When a combat robot's nose drops, it lands on small rollers that reach out through slots in its decks; one of them may have to take 8 kN. Each turns on a fixed 10 mm pin in a bronze bush, 14 mm outside and 16 mm long, between two plates whose faces are 20 mm apart, each with a 1.5 mm thrust washer. Measured from the pin's axis, the deck's inner face is at 10 mm and its outer face at 16 mm. The slot is 82 mm long and 14 mm wide, centred over the pin; at one end it continues through a strap, down to the pin's level. The roller must reach at least 20 mm beyond the deck, on a dry plate floor. Four are needed for the year.

An 80 mm diameter puts the rim 40 - 16 = 24 mm beyond the deck. At the deck's inner face the roller is 77.5 mm long, so it clears the slot's ends there by about 2 mm; at the pin's level 1 mm is left to the strap. A 10 mm rim leaves 2 mm on each side when it runs centred.

The hub is 16 mm long to hold the whole bush, with 1 mm of play between the thrust washers. At 18 mm across it stays 1 mm below the deck.

Five 21 mm holes on a 22 mm radius save weight. They leave a rim 7.5 mm deep and webs 4.9 mm wide. With 8 kN over a hole, the chamfered rim as a built-in beam sees 8,000 × 21 / 8 / 90 = 233 MPa; over a web it is 165 MPa. Both lie below the 275 MPa yield of 6061-T6.

It is turned from bar in two chuckings and then drilled. The rim's edges have 1 mm chamfers.

CAD program (build123d, mm):

```python
"""Roller."""

from build123d import *

LEAD_IN = 0.5
ROLLER_D, ROLLER_T, ROLLER_EDGE = 80, 10, 1
ROLLER_HOLES, ROLLER_HOLE_D, ROLLER_HOLE_R = 5, 21, 22
ROLLER_HUB_D = 18
BUSH_D = 14
BUSH_L = 16


def rims(part, diameter, *heights):
    """The round edges of that diameter at those heights."""
    return [e for e in part.edges().filter_by(GeomType.CIRCLE) if abs(e.radius - diameter / 2) < 1e-4 and any(abs(e.arc_center.Z - z) < 1e-4 for z in heights)]


with BuildPart() as roller:
    Cylinder(ROLLER_D / 2, ROLLER_T)
    Cylinder(ROLLER_HUB_D / 2, BUSH_L)
    Hole(BUSH_D / 2)
    chamfer(rims(roller, ROLLER_D, -ROLLER_T / 2, ROLLER_T / 2), ROLLER_EDGE)
    chamfer(rims(roller, BUSH_D, -BUSH_L / 2, BUSH_L / 2), LEAD_IN)
    with PolarLocations(ROLLER_HOLE_R, ROLLER_HOLES):
        Hole(ROLLER_HOLE_D / 2)

result = roller.part
```
